- Twelve robot cables and three earth wires, bundled to about 34 mm, rise through the turning axis of a robot's base. This part keeps them off the metal.
- Datum: top face of the reducer's output, z = 0, on the turning axis.
- Reducer: a plain bore of 80 mm from z = −133 to 0.
- Column, bolted on top: a recess 84 mm across and 3 mm deep from z = 0, then a bore of 80 mm up to z = 37, where it opens into a hollow.
- Reducer and column turn together. The cables twist by 185° each way and rub as they do.
- It goes in from above before the column is lowered, and must not creep along the bore afterwards.
- Dry and dusty, 5 to 40 °C.
- 1,000 a year.

The cables rub with every turn of the base, so the liner is acetal, which is smooth and slides well unlubricated. It is round throughout and is turned from tube at both ends.

The outside is 79.7 mm, a loose fit in the 80 mm bores, and the bore is 70 mm. That leaves a 34 mm bundle free to twist. The liner is 184 mm long, so it stands 7 mm proud of the metal edge at each end and no cable can lie on that edge. Over the last 8 mm at each end the bore flares to 75 mm, which sets the plastic's own corner back from any cable that leans by less than 17°. The flare alone would leave a sharp edge of 107° at each mouth for a cable that leans further, so that edge is rounded to a radius of 1 mm.

A collar, 83.7 mm across and 2.9 mm thick, drops into the column's recess. The joint shuts over it with 0.1 mm of play. This holds the liner lengthwise with no screw or glue, and does not keep the metal faces apart.

CAD program (FreeCAD, mm):

```python
"""Cable liner."""

import FreeCAD as App
import Part
from FreeCAD import Vector

LEAD_IN = 0.5  # chamfer of the liner's square outside corners
CABLE_BORE = 80
LINER_BORE, LINER_COLLAR, LINER_COLLAR_T, LINER_ENDS = 70, 84, 3, (-140, 44)  # z = 0 is the top face of the reducer's output
LINER_EDGE = 1  # radius of the bore's mouths, on which a cable may lean
LINER = [(LINER_BORE + 5, LINER_ENDS[0]), (CABLE_BORE - 0.3, LINER_ENDS[0]), (CABLE_BORE - 0.3, 0), (LINER_COLLAR - 0.3, 0), (LINER_COLLAR - 0.3, LINER_COLLAR_T - 0.1),
         (CABLE_BORE - 0.3, LINER_COLLAR_T - 0.1), (CABLE_BORE - 0.3, LINER_ENDS[1]), (LINER_BORE + 5, LINER_ENDS[1]), (LINER_BORE, LINER_ENDS[1] - 8), (LINER_BORE, LINER_ENDS[0] + 8)]


def circles(shape, corners):
    """The circular edges of a turned shape at the given (diameter, z) corners."""
    return [e for e in shape.Edges if isinstance(e.Curve, Part.Circle)
            and any(abs(2 * e.Curve.Radius - d) < 1e-4 and abs(e.Curve.Center.z - z) < 1e-4 for d, z in corners)]


def turn(profile):
    points = [Vector(d / 2, 0, z) for d, z in profile]
    half = Part.Face(Part.makePolygon(points + points[:1]))
    return half.revolve(Vector(0, 0, 0), Vector(0, 0, 1), 360)


liner = turn(LINER)
liner = liner.makeChamfer(LEAD_IN, circles(liner, [LINER[1], LINER[3], LINER[4], LINER[6]]))
liner = liner.makeFillet(LINER_EDGE, circles(liner, [LINER[0], LINER[7]]))

result = liner
Part.show(result)
```
